- Front half of a toy robot's left arm, from shoulder ball to hand. The elbow doesn't bend.
- Datum: robot's centre line (x) and floor (z); the seam with the rear half is y = 0.
- Shoulder shaft: 9 across, along x at z 124.5, ending at x 42. It has a flange 11.4 across from x 33.45 to 34.7, and an O-ring of 1.5 cord in an 8.2 groove at x 37. The arm must grip the ring with about 20% squeeze.
- The torso's face is at x 31.45.
- Rear half: screws on from behind with 2.3 x 8 tapping screws.
- Claw: leaves the hand at (70, z 72.8), leaning 38° so that it points down and inward. Its body is 4.8 x 11.6, with a flange 1.2 thick on its inner side, 3.8 up its axis.
- Load: 70 N sideways at z 84.
- Number: 200,000 a year.

Shaft, ring and claw can all be trapped if the arm splits along their common plane, so this half simply carries half of every seat. It is ABS, moulded with 1.5 mm walls, and draws straight forward.

The shaft lies in the ball's flat inner wall and in a rib at x 40.6, both bored 9.15 mm. The wall starts at x 31.7, 0.25 mm clear of the torso, and the shaft's flange sits just inside it, so the arm can't pull off. A rib between them has a 10.6 mm seat, which leaves 1.2 mm for the 1.5 mm ring.

The pull gives 70 x 40.5 = 2,835 N·mm. Over 8.15 mm between the seats that is 348 N, or 32 MPa on the 1.2 mm rib with both halves sharing. That is close enough to yield that it may whiten.

Two ribs in the hand hold the claw's flange. Two bosses take the screws, and their 4.6 mm spigots stand 1 mm past the seam to locate the rear half.

CAD program (CadQuery, mm):

```python
"""Left arm front."""

import math
import cadquery as cq

XZ = cq.Plane.named("XZ")
YZ = cq.Plane.named("YZ")


def rect(u0, u1, v0, v1, r=0):
    return [(u0, v0, r), (u1, v0, r), (u1, v1, r), (u0, v1, r)]


def sin(angle):
    return math.sin(math.radians(angle))


def cos(angle):
    return math.cos(math.radians(angle))


def tan(angle):
    return math.tan(math.radians(angle))


SHOULDER_Z = 124.5
WALL = 1.5
RIB = 1.2
DRAFT = 0.6
SKIN_DRAFT = 2
RELIEF = 0.5
PILOT = 1.8
BOSS_D, SPIGOT_D, SPIGOT_H = 5, 4.6, 1
PIVOT_PLAY = 0.15
FILLET = WALL / 2
ROOT_FILLET = 0.4
LOFT_ANGLES = (0, 6, 13, 21, 29, 37, 45, 53, 61, 69, 76, 82, 87)  # of the sections, from outline to summit
BALL_X, BALL_R, BAND_R = 39.8, 11.8, 12.4
BALL = ((BALL_X, SHOULDER_Z), 15, [(BALL_X - BALL_R * cos(a), SHOULDER_Z - BALL_R * sin(a), 2.4) for a in range(0, 360, 45)])
UPPER_ARM = ((54, 119), 9.5, [(43.5, 120, 2.3), (47.5, 113.5, 2.3), (57, 108.5, 2.3), (64, 112, 2.3), (64, 120.5, 2.3), (59, 127, 2.3), (52, 130.8, 2.3), (45.5, 128, 2.3)])
FOREARM = ((63, 106), 14, [(58, 92.8, 2.4), (67, 94.3, 2.5), (76, 96.3, 2.5), (78, 102, 2.3), (76, 111, 2.2), (71, 118.5, 2.2), (64.5, 121.3, 2.5),
                           (56.5, 118, 2.7), (49, 112.8, 2.5), (47.8, 106, 2.2), (52, 97.5, 2.2)])
HAND = ((68, 84), 12.5, [(67.5, 100.5, 2.4), (60.5, 96.5, 2.4), (57.5, 88, 2.4), (56, 81, 2.5), (60, 75.8, 2.6), (66.5, 72.5, 2.7), (75, 71.3, 2.7),
                         (79, 75.5, 2.5), (80, 82, 2.4), (78.3, 90, 2.4), (74.5, 97.5, 2.4)])
JOURNAL_D = 9
RING_X = 37
RING_SEAT_D = 10.6
BALL_FLAT = 31.7
HUB_ENDS = (20.5, 42)
HUB_RIB_X = 40.6
ARM_SCREWS = [(47, 123.5, 9), (66.5, 88, 9)]
ARM_STRIPE = [(67.3, 117.3, 1), (73.6, 113.2, 12), (76.6, 100, 1), (74.2, 99.6, 1), (71.6, 111.8, 10), (66, 115.3, 1)]
HAND_SPOT, THUMB = rect(76.3, 84, 83, 89, 1.1), ((60.3, 82), 22, 10.5)  # the thumb's root, lean and length
CLAW_AT = (70, 0, 72.8)
CLAW_LEAN = 38
FINGER_Y = 3.4
FINGER_D = 4.8
CLAW_FLANGE = 3.8
CLAW = cq.Plane(CLAW_AT, (cos(CLAW_LEAN), 0, -sin(CLAW_LEAN)), (sin(CLAW_LEAN), 0, cos(CLAW_LEAN)))
CLAW_SIDE = cq.Plane(CLAW_AT, (cos(CLAW_LEAN), 0, -sin(CLAW_LEAN)), (0, -1, 0))


def pillow(form, inset=0, past=0):
    """Half of a sculpted body, lofted from its outline to its summit. inset moves its skin inward; past carries it beyond the parting."""
    summit, high, corners = form
    summit, high, count = cq.Vector(summit), high - inset, min(2 * len(corners), 32)
    points = [cq.Vector(p) for p in corners]
    way = (points[1] - points[0]).normalized() + (points[0] - points[-1]).normalized()
    rim = cq.Edge.makeSpline(points + points[:1], [way.normalized()] * 2, scale=False)
    rays = []
    for k in range(count):
        p, t = rim.positionAt(k / count), rim.tangentAt(k / count)
        rays.append((cq.Vector(p.x, p.y) + cq.Vector(-t.y, t.x).normalized() * inset - summit, p.z))
    sections, half = [], count // 2
    for angle in LOFT_ANGLES:
        ring = []
        for ray, n in rays:
            out, up = (v / (cos(angle) ** n + sin(angle) ** n) ** (1 / n) for v in (cos(angle), sin(angle)))
            up = 1 if angle == LOFT_ANGLES[-1] else up
            out *= 1 - tan(SKIN_DRAFT) * up * high / ray.Length
            ring.append(XZ.toWorldCoords(summit + ray * out + cq.Vector(0, 0, up * (high + past) - past)))
        ways = [((ring[k + 1] - ring[k - 1]) * 8 - (ring[k + 2] - ring[k - 2])) * (1 / 12) for k in (0, half)]
        arcs = (ring[:half + 1], ways), (ring[half:] + ring[:1], ways[::-1])
        sections.append(cq.Wire.assembleEdges([cq.Edge.makeSpline(*arc, parameters=list(range(half + 1)), scale=False) for arc in arcs]))
    return cq.Workplane(obj=cq.Solid.makeLoft(sections))


def hollow(form):
    """The room inside that half."""
    return pillow(form, WALL, 1)


def outline(points, grow=0):
    """A flat face through corners (u, v, radius), grown all round."""
    corners = [(cq.Vector(u, v), r) for u, v, r in points]
    if sum(a.cross(b).z for (a, _), (b, _) in zip(corners, corners[1:] + corners[:1])) < 0:
        corners.reverse()
    bends = []
    for k, (p, r) in enumerate(corners):
        a, b = (p - corners[k - 1][0]).normalized(), (corners[(k + 1) % len(corners)][0] - p).normalized()
        half = math.atan2(a.cross(b).z, a.dot(b)) / 2
        out = cq.Vector((a + b).y, -(a + b).x).normalized()
        p, r = p + out * (grow / math.cos(half)), max(r + math.copysign(1, half) * grow, 0) if r else 0
        reach = r * abs(math.tan(half))
        bends.append((p - a * reach, p - out * math.copysign(r / math.cos(half) - r, half), p + b * reach))
    edges = []
    for (start, middle, end), following in zip(bends, bends[1:] + bends[:1]):
        if (end - start).Length > 1e-4:
            edges.append(cq.Edge.makeThreePointArc(start, middle, end))
        if (following[0] - end).Length > 1e-4:
            edges.append(cq.Edge.makeLine(end, following[0]))
    return cq.Face.makeFromWires(cq.Wire.assembleEdges(edges))


def prism(plane, points, start, end, draft=0):
    """An outline extruded from depth start to depth end; it widens on the way by draft."""
    length = end - start
    face = outline([(-u, v, r) for u, v, r in points], length * tan(draft))  # the wide end, seen from behind
    base = cq.Plane(plane.toWorldCoords((0, 0, end)), plane.xDir * -1, plane.zDir * -1)
    solid = cq.Solid.extrudeLinear(face, cq.Vector(0, 0, length), draft)
    return cq.Workplane(obj=solid.moved(cq.Location(base)))


def rod(plane, at, d, start, end, draft=0):
    """A round feature, d across at depth start; it widens toward depth end by draft."""
    way, length = math.copysign(1, end - start), abs(end - start)
    base = cq.Plane(plane.toWorldCoords((at[0], at[1], start)), plane.xDir * 0.8 + plane.yDir * 0.6, plane.zDir * way)
    solid = cq.Solid.makeCone(d / 2, d / 2 + length * tan(draft), length) if draft else cq.Solid.makeCylinder(d / 2, length)
    return cq.Workplane(obj=solid.moved(cq.Location(base)))


def blend(body, *parts, radius=FILLET):
    """Rounds the corners where the parts of a body meet, in front of the parting."""
    old = cq.Compound.makeCompound([edge for part in parts for edge in part.edges().vals()])

    def is_corner(edge):
        middle = edge.positionAt(0.5)
        return middle.y < -0.1 and cq.Vertex.makeVertex(*middle.toTuple()).distance(old) > 1e-3

    return body.edges().filter(is_corner).fillet(radius)


def around(at, w, h, r=0):
    return rect(at[0] - w / 2, at[0] + w / 2, at[1] - h / 2, at[1] + h / 2, r)


def sink(skin, form, tool, depth=RELIEF):
    """Sinks a sculpted skin evenly where the tool meets it."""
    return skin.cut(tool.cut(pillow(form, depth, 0.6)))


def rib(plane, points, deep=45):
    """A rib from the parting to the shell."""
    return prism(plane, points, -0.5, deep, DRAFT)


def pilot(plane, at, depth, start=SPIGOT_H + 0.5):
    """The hole for a tapping screw, from beyond the parting."""
    return rod(plane, at, PILOT + 0.06 + 2 * (start - SPIGOT_H) * tan(DRAFT), -start, depth, -DRAFT)


def screw_bosses(room, plane, points):
    """In the room: bosses from the parting to the shell, with their pilot holes."""
    for p in points:
        room = room.cut(rod(plane, p, BOSS_D, -0.5, 45, DRAFT))
    for p in points:
        room = room.union(pilot(plane, p, p[2]))
    return room


def spigots(piece, plane, points, height=SPIGOT_H):
    """The bosses' ends, which stand past the parting and locate the other half."""
    for p in points:
        piece = piece.union(rod(plane, p, SPIGOT_D, 0.5, -height, -DRAFT).cut(rod(plane, p, PILOT + 0.05, 1, -6, DRAFT)))
    return piece


def arm_skin():
    (x, z), lean, length = THUMB
    thumb = cq.Plane((x, 0, z), (0, 1, 0), (-sin(lean), 0, -cos(lean)))
    skin = pillow(BALL)
    for form in (UPPER_ARM, FOREARM, HAND):
        part = pillow(form)
        skin = blend(skin.union(part), skin, part)
    skin = skin.union(rod(XZ, (BALL_X, SHOULDER_Z), 2 * BAND_R, 0, 5.5, -4))
    tip = cq.Workplane(thumb).workplane(offset=length - 0.2).sphere(1.12)
    front = cq.Workplane("XZ").rect(600, 600).extrude(200)
    skin = skin.union(rod(thumb, (0, 0), 6.6, 0, length, -12).union(tip).intersect(front))
    skin = skin.cut(prism(XZ, rect(20, BALL_FLAT, 105, 145), -1, 20, DRAFT))
    skin = sink(skin, FOREARM, prism(XZ, ARM_STRIPE, 1, 20, DRAFT))
    return sink(skin, HAND, prism(XZ, HAND_SPOT, 2.5, 20, SKIN_DRAFT))


def arm_bore():
    """The seats of the shoulder lever's shaft"""
    return rod(YZ, (0, SHOULDER_Z), JOURNAL_D + PIVOT_PLAY, 25, HUB_ENDS[1])


def arm_room():
    half = FINGER_D / 2 + 0.1
    room = hollow(BALL)
    for form in (UPPER_ARM, FOREARM, HAND):
        room = room.union(hollow(form))
    wall = rib(XZ, rect(20, BALL_FLAT + WALL, 105, 145))
    room = blend(room.cut(wall), room, wall)
    ring_rib, hub_rib = (rib(XZ, around((x, SHOULDER_Z), RIB, 30)) for x in (RING_X, HUB_RIB_X))
    room = blend(room.cut(ring_rib).cut(hub_rib), room, ring_rib, hub_rib, radius=ROOT_FILLET)
    room = room.union(arm_bore()).union(rod(YZ, (0, SHOULDER_Z), RING_SEAT_D, RING_X - 1.5, RING_X + 1.5))
    room = room.cut(rib(CLAW_SIDE, rect(-5.5, 8, CLAW_FLANGE + RIB + 0.15, CLAW_FLANGE + 2 * RIB + 0.15)))
    room = room.cut(rib(CLAW_SIDE, rect(-9, -half, CLAW_FLANGE - RIB - 0.15, CLAW_FLANGE - 0.15)))
    room = room.union(prism(CLAW, around((0, 0), 2 * half, 2 * (FINGER_Y + half), half - 0.05), -6, CLAW_FLANGE + RIB + 0.1))
    return screw_bosses(room, XZ, ARM_SCREWS)


def make_left_arm_front():
    return spigots(arm_skin().cut(arm_room()), XZ, ARM_SCREWS)


result = make_left_arm_front()
```
